The frame of a fanless servo motor holds the wound steel core, joins two end brackets 153.5 mm apart and gives about 150 W to still air, in coolant splash; 6,000 are needed a year. From its front end, the core (165.22 mm across, 71.1 N m peak, up to 100 °C) lies from 29 to 134 mm, clocked by a 4 mm pin on top at 106 mm, and each bracket enters with a 165.39 mm spigot, 5.5 mm long, and four M10 screws on a 182 mm circle, at 30° and every 90° on. On top sit a 52 mm square connector base centred at 127.5 mm (M4 screws ±12 mm across, ±4.5 mm along), an M4 earth lug at 115 mm and three 3.4 mm leads at 140.5 mm, in a 15.7 × 10.7 mm plastic bush; stay inside a 180 mm square and 13 mm from the axes of four mounting screws on the diagonals of a 200 mm circle.

Fins, screw holes and relieved corners all run lengthwise, so the frame is a 6063-T6 extrusion, sawn and then bored from both ends.

The core's bore is 165.00 mm, 0.22 mm tight. Aluminium outgrows steel by 0.0019 mm/K on this diameter, so 0.07 mm remains at 100 °C. Even if the frame were as thin all round as the 3 mm wall at its fin roots, that would still hold roughly 670 N m. The core stops on a shoulder at 29 mm, where the bore drops to 162.5 mm. Both ends have 165.4 mm registers for the spigots. The tight core stretches the frame by up to 0.22 mm, which would spoil their 0.01 mm fit. So they are first bored a little under size, and take their last cut together, on a mandrel in the shrunk-in core; the program draws them finished.

The side fins are 2 mm thick and 4.5° apart. They are radial, but their tips end in one plane, which keeps the frame 177 mm wide. They don't shed all the heat: at 100 °C in 40 °C air, the frame's 0.15 m² gives about 50 W by convection and 50 W by radiation, 50 W short of the 150 W. No frame of this size closes that gap: its fins would have to double the area, and still air hardly moves in gaps narrower than these 5 mm. So the lead engineer has to choose. Either the motor is rated for at most 82% of its torque, since its copper loss grows with the torque's square, or its full rating holds only when it's bolted to an aluminium plate of at least 400 × 400 × 20 mm, or to as much metal of the machine, which takes the rest through the front bracket. The plate is the better choice, and usual for servo motors. Its free faces, 0.29 m² at about 5 W/m²K, give off 50 W when they are 35 K warmer than the air. At 75 °C, the plate is then 25 K cooler than the frame, and the heat's way there needs only about 15 K: 4 K along the frame, and roughly 10 K through the bracket and its two joints. The 8.5 mm screw cores are extruded right through and tapped 26 mm deep at each end. Sloped corners stay 13.7 mm from the mounting screws' axes.

On top, the earth lug gets a pad milled 0.3 mm deep, and the leads a 16 × 11 mm window with round corners.

The part in build123d (millimetres):

```python
"""Frame, built along z from its front end; y is up.

A name that ends in _AT is a depth behind the motor's mounting face, which lies 19 mm in front of that end.
"""

import math
from functools import cache
from build123d import *

FLANGE = 180
FLANGE_T = 18
SEAT_H = 1
FRAME_W, TAB_W, CORNER_X = 177, 110, 67  # over all, between the relieved corners, where a corner's slope ends
FRAME_AT, FRAME_L = FLANGE_T + SEAT_H, 153.5
FIN_STEP, FIN_T, FIN_ROOT_D, FIN_GAPS = 4.5, 2, 171, range(-7, 5)
REED_PITCH, REED_W, REED_DEEP = 1.5, 1, 0.4
LAND_W, FURROW_W, FURROW_DEEP = 56, 4, 2.5
BLOCK_GROOVES = (39, 47)
BOLT_PCD, BOLT_ANGLE, BOLT_CORE, BOLT_THREAD = 182, 30, 8.5, 26
EXTRUDED_BORE, REGISTER_D, REGISTER_L = 162.5, 165.4, 7
WINDOW_W, WINDOW_L, WINDOW_R, WINDOW_AT = 16, 11, 4, 159.5  # for the phase leads
EARTH_AT, EARTH_PAD_W, EARTH_PAD_L, EARTH_PAD_DEEP = 134, 10, 12, 0.3  # the lug's seat, milled flat and masked from the paint
PIN_AT = 125
PIN_HOLE = 3.97
PEDESTAL_AT = 146.5
PEDESTAL_SCREWS = (24, 9)
STATOR_D = 165
CORE_AT = 48
CORE_L = 105
TOP = FRAME_W / 2
BASE = (Align.CENTER, Align.CENTER, Align.MIN)


def polar(radius, angle):
    return radius * math.cos(math.radians(angle)), radius * math.sin(math.radians(angle))


def bolt_circle(diameter, count, first):
    return [polar(diameter / 2, first + k * 360 / count) for k in range(count)]


def square(width, length=None):
    return [(i * width / 2, j * (length or width) / 2) for i, j in ((1, 1), (-1, 1), (-1, -1), (1, -1))]


BOLTS = bolt_circle(BOLT_PCD, 4, BOLT_ANGLE)
PEDESTAL_HOLES = square(*PEDESTAL_SCREWS)


def half_section(points):
    """The section of a round piece from (radius, z) points, to revolve about z; a third number rounds that corner."""
    with BuildSketch(Plane.XZ) as section:
        with BuildLine():
            Polyline(*[point[:2] for point in points], close=True)
        make_face()
        for r, z, radius in (point for point in points if len(point) == 3):
            fillet(section.vertices().sort_by_distance((r, z))[0], radius)
    return section.sketch


def cross_outline(corner):
    """The square with four relieved corners that frame and rear bracket share."""
    quarter = [(TOP, TAB_W / 2), (CORNER_X, TAB_W / 2), (TAB_W / 2, CORNER_X), (TAB_W / 2, TOP)]
    with BuildSketch() as outline:
        Polygon(*[Vector(p).rotate(Axis.Z, 90 * k) for k in range(4) for p in quarter], align=None)
        fillet(outline.vertices(), corner)
    return outline.sketch


def fin_gap(k):
    """The gap between two radial fins, with a round root."""
    first, second = k * FIN_STEP, (k + 1) * FIN_STEP
    flank = lambda angle, radius, side: Vector(radius, side * FIN_T / 2).rotate(Axis.Z, angle)
    with BuildSketch() as gap:
        Polygon(flank(first, FIN_ROOT_D / 2, 1), flank(first, FLANGE * 0.7, 1), flank(second, FLANGE * 0.7, -1), flank(second, FIN_ROOT_D / 2, -1), align=None)
        fillet(gap.vertices().sort_by(Axis.X)[:2], 1.5)
    return gap.sketch


def reeds(start, end, margin):
    """Fine vee grooves along the edge from start to end; the metal lies to its left."""
    start, end = Vector(start), Vector(end)
    along = (end - start).normalized()
    count = int(((end - start).length - 2 * margin) / REED_PITCH) + 1
    middle = Location((start + end) / 2, math.degrees(math.atan2(along.Y, along.X)))
    with BuildSketch() as grooves:
        with Locations(middle):
            with GridLocations(REED_PITCH, 0, count, 1):
                Polygon((-REED_W / 2, -0.1), (REED_W / 2, -0.1), (REED_W / 2, 0), (0, REED_DEEP), (-REED_W / 2, 0), align=None)
    return grooves.sketch


@cache
def frame_section():
    """The extruded section; it repeats after half a turn, so the underside is like the top"""
    tab, strip = TAB_W / 2, LAND_W / 2 + FURROW_W
    with BuildSketch() as section:
        add(cross_outline(0.8))
        with PolarLocations(0, 2):
            add([fin_gap(k) for k in FIN_GAPS], mode=Mode.SUBTRACT)
        fillet([v for v in section.vertices() if abs(abs(v.X) - TOP) < 1e-6 and abs(v.Y) < tab - 1], 0.6)
        with PolarLocations(0, 4):
            add([reeds((TOP - 2, tab), (CORNER_X, tab), 1.5), reeds((CORNER_X, tab), (tab, CORNER_X), 1.5), reeds((tab, CORNER_X), (tab, TOP), 2)], mode=Mode.SUBTRACT)
        with PolarLocations(0, 2):
            add([reeds((tab - 7, TOP), (strip, TOP), 1.2), reeds((-strip, TOP), (7 - tab, TOP), 1.2)], mode=Mode.SUBTRACT)
            with Locations(*[(side * (LAND_W + FURROW_W) / 2, TOP) for side in (1, -1)]):
                Trapezoid(FURROW_W, FURROW_DEEP, 68, rotation=180, align=(Align.CENTER, Align.MIN), mode=Mode.SUBTRACT)
            with Locations(*[(TOP, up) for up in BLOCK_GROOVES]):
                Circle(1, mode=Mode.SUBTRACT)
        Circle(EXTRUDED_BORE / 2, mode=Mode.SUBTRACT)
        with Locations(*BOLTS):
            Circle(BOLT_CORE / 2, mode=Mode.SUBTRACT)
    return section.sketch


FRAME_FRONT_BORE = [(REGISTER_D / 2 + 0.5, 0), (REGISTER_D / 2, 1), (REGISTER_D / 2, REGISTER_L), (EXTRUDED_BORE / 2 - 0.5, REGISTER_L + 2)]
FRAME_REAR_BORE = [(REGISTER_D / 2 + 0.5, FRAME_L), (REGISTER_D / 2, FRAME_L - 1), (REGISTER_D / 2, CORE_AT + CORE_L - FRAME_AT + 2),
                   (STATOR_D / 2, CORE_AT + CORE_L - FRAME_AT + 1), (STATOR_D / 2, CORE_AT - FRAME_AT), (EXTRUDED_BORE / 2 - 0.5, CORE_AT - FRAME_AT)]
FRAME_TOP_HOLES = [(x, PEDESTAL_AT - FRAME_AT + y) for x, y in PEDESTAL_HOLES] + [(0, EARTH_AT - FRAME_AT)]


def bore_section(points):
    return half_section([(0, points[0][1]), *points, (0, points[-1][1])])


def window(wider=0.0):
    with BuildSketch() as opening:
        RectangleRounded(WINDOW_W + 2 * wider, WINDOW_L + 2 * wider, WINDOW_R + wider)
    return opening.sketch


top = Plane((0, TOP, 0), x_dir=(1, 0, 0), z_dir=(0, -1, 0))
with BuildPart() as frame:
    extrude(frame_section(), FRAME_L)
    for bore in (FRAME_FRONT_BORE, FRAME_REAR_BORE):
        revolve(bore_section(bore), Axis.Z, mode=Mode.SUBTRACT)
    with Locations(*[(x, y, z) for x, y in BOLTS for z in (0, FRAME_L - BOLT_THREAD)]):
        Cylinder(10 / 2, BOLT_THREAD, align=BASE, mode=Mode.SUBTRACT)
    with BuildSketch(top):
        with Locations((0, WINDOW_AT - FRAME_AT)):
            add(window())
        with Locations(*FRAME_TOP_HOLES):
            Circle(4 / 2)
        with Locations((0, PIN_AT - FRAME_AT)):
            Circle(PIN_HOLE / 2)
    extrude(amount=10, mode=Mode.SUBTRACT)
    with BuildSketch(top):
        with Locations((0, EARTH_AT + EARTH_PAD_L / 2 - FRAME_AT)):
            SlotCenterToCenter(EARTH_PAD_L, EARTH_PAD_W, rotation=90)
    extrude(amount=EARTH_PAD_DEEP, mode=Mode.SUBTRACT)

result = frame.part
```
